A sewer crawler's cable ends in a round plug, which has to be held in a socket at the crawler's tail. Design the piece that draws the two together and holds them. Lengths are counted from the socket's mouth, positive toward the cable.

- Socket: male thread M24 × 1.5 from −10.5 to 0; behind it, from −13 on, the socket is 26 mm round.
- Plug when home: a shoulder 22 mm round from 0 to 4, then a barrel 20 mm round up to 82.
- The plug goes in one way only. Its key engages 8 mm before it is home, and the thread must not catch earlier.
- Pull on the cable: 1,000 N.
- Done up in the street with wet gloves, and freed again when grit has jammed it.
- Sewage all round; sealing is done elsewhere.

Grit, sewage and frequent handling suggest stainless steel. 303 turns and taps cleanly, so the nut is turned from bar.

Its thread starts at −7. With the plug still 8 mm out, the key finds its place, and the thread catches 1 mm later. Ahead of the thread the bore opens to 24.6 and ends at −12, 1 mm short of the socket's thicker part, so the nut pulls on the plug's shoulder and nowhere else.

Behind the shoulder the bore narrows to 20.2. The ring left between 20.2 and 22 mm has 60 mm², so 1,000 N gives 17 MPa. The long sleeve, up to 31, guides the nut along the barrel.

For gloves, the front flange is 7 mm thick and milled to 40 × 36 mm. A 3.5 mm hole in the sleeve takes a pin spanner when the nut is jammed. Tumbling breaks the edges.

The part in CadQuery (millimetres):

```python
"""Plug nut."""

import cadquery as cq

NUT_REACH = 7

nut = (
    cq.Workplane("XZ")
    .polyline([
        (24 / 2, -NUT_REACH),
        (24.6 / 2, -NUT_REACH),
        (24.6 / 2, -12 + 0.5),
        (24.6 / 2 + 0.5, -12),
        (50 / 2, -12),
        (50 / 2, -5),
        (32 / 2, -5),
        (32 / 2, 31 - 3),
        (32 / 2 - 3, 31),
        (20.2 / 2, 31),
        (20.2 / 2, 4),
        (22.5 / 2, 4),
        (22.5 / 2, 1.5),
        (24 / 2, 1.5),
    ])
    .close()
    .revolve(360, (0, 0, 0), (0, 1, 0))
)
nut = nut.intersect(
    cq.Workplane("XY", origin=(0, 0, -12)).box(40, 36, 43, centered=(True, True, False))
)

# for a pin spanner
nut = nut.cut(cq.Workplane("XZ", origin=(0, 16, 19)).circle(3.5 / 2).extrude(3))

result = nut
```
